A sprung swivel castor steadies each front corner of a driverless pallet stacker. Design the part that carries it in the frame. Datum: truck centreline and front face of the bulkhead.
- Castor: centre 275 out and 117 forward. Its top plate has four holes for M8 on 104 across by 80 fore and aft, and is 8 thick. It is fitted from below, with no access for nuts above.
- Load: 450 kg upward with the spring at its stop. It acts at the wheel, which trails 40 from the castor's centre and swings all round.
- Frame to hold to: a cheek with its outer face at 164, running 249 forward; a side plate with its inner face at 396, running 109 forward; the bulkhead.
- Cables pass down at 358 out, 170 forward.
- The same piece should serve left and right; 800 a year.

With no room for nuts, the part has to hold the castor's threads itself. A laser-cut S355 plate 15 mm thick gives an M8x20 screw its full 12 mm of grip beyond the castor's own plate.

I check it as a beam from cheek to side plate, and ignore the bulkhead's help. 4.4 kN, 111 mm from one end of a 232 mm span, makes 256 Nm. Across 180 mm of plate that is 38 MPa. The wheel's trail adds nothing to this sideways, for at mid-span the load makes 256 Nm too. Swung forward, though, the wheel pushes 157 mm ahead of the bulkhead, beyond the end of the side plate. There I count on the bulkhead alone: 4.4 kN at 157 mm makes 693 Nm, and across 232 mm of plate that is 80 MPa, well below the 355 MPa at which S355 yields.

The plate fills the bay between cheek, bulkhead and side plate, and is welded to all three. Its front outer corner is cut off from 335 out to the side plate, because the side plate ends there and the cables need the space. The four tapped holes go right through, so the piece can be turned over for the other side.

CAD program (build123d, mm):

```python
"""Castor plate, as it lies on the right. x runs outward from the truck's centreline, y rearward, with the bulkhead's front face at y = 302; z = 0 is the underside."""

import math
from functools import cache
from build123d import *

SIDE_X = 396
WALL_Y = 302
CHEEK_X = 154
CHEEK_T = 20
CASTOR_X = 275
CASTOR_Y = 185
CASTOR_HOLES = (104, 80)
CASTOR_PLATE_T = 15
SIDES = (-1, 1)


def grid(w, h, x=0, y=0):
    return [(x + i * w / 2, y + j * h / 2) for i in SIDES for j in (SIDES if h else (0,))]


def path(points, closed=False):
    """A line through (x, y) or (x, y, radius) corners."""
    spots, runs = [Vector(p[0], p[1]) for p in points], []
    for k, (p, spot) in enumerate(zip(points, spots)):
        if len(p) < 3 or not p[2]:
            runs.append((spot, None, spot))
            continue
        a, b = (spots[k - 1] - spot).normalized(), (spots[(k + 1) % len(spots)] - spot).normalized()
        half = math.radians(a.get_angle(b)) / 2
        reach = p[2] / math.tan(half)
        runs.append((spot + a * reach, spot + (a + b).normalized() * (p[2] / math.sin(half) - p[2]), spot + b * reach))
    edges = []
    for k, (start, middle, end) in enumerate(runs):
        if middle is not None:
            edges.append(Edge.make_three_point_arc(start, middle, end))
        following = runs[(k + 1) % len(runs)][0]
        if (closed or k + 1 < len(runs)) and (following - end).length > 1e-6:
            edges.append(Edge.make_line(end, following))
    return Wire(edges)


def outline(points):
    face = Face(path(points, closed=True))
    return face if face.normal_at().Z > 0 else -face


def drill(places, d, depth=20):
    """Holes along the z axes of the places, as far to both sides."""
    with Locations(*places):
        Cylinder(d / 2, 2 * depth, mode=Mode.SUBTRACT)


def on(place, points, z=0, flip=False):
    return [place * Pos(x, y, z) * Rot(180 * flip, 0, 0) for x, y in points]


@cache
def make_castor_plate():
    with BuildPart() as plate:
        extrude(outline([(CHEEK_X + CHEEK_T / 2, 122), (335, 122, 10), (SIDE_X, 195), (SIDE_X, WALL_Y), (CHEEK_X + CHEEK_T / 2, WALL_Y)]), amount=CASTOR_PLATE_T)
        drill(on(Pos(CASTOR_X, CASTOR_Y), grid(*CASTOR_HOLES)), 8)
    return plate.part


result = make_castor_plate()
```
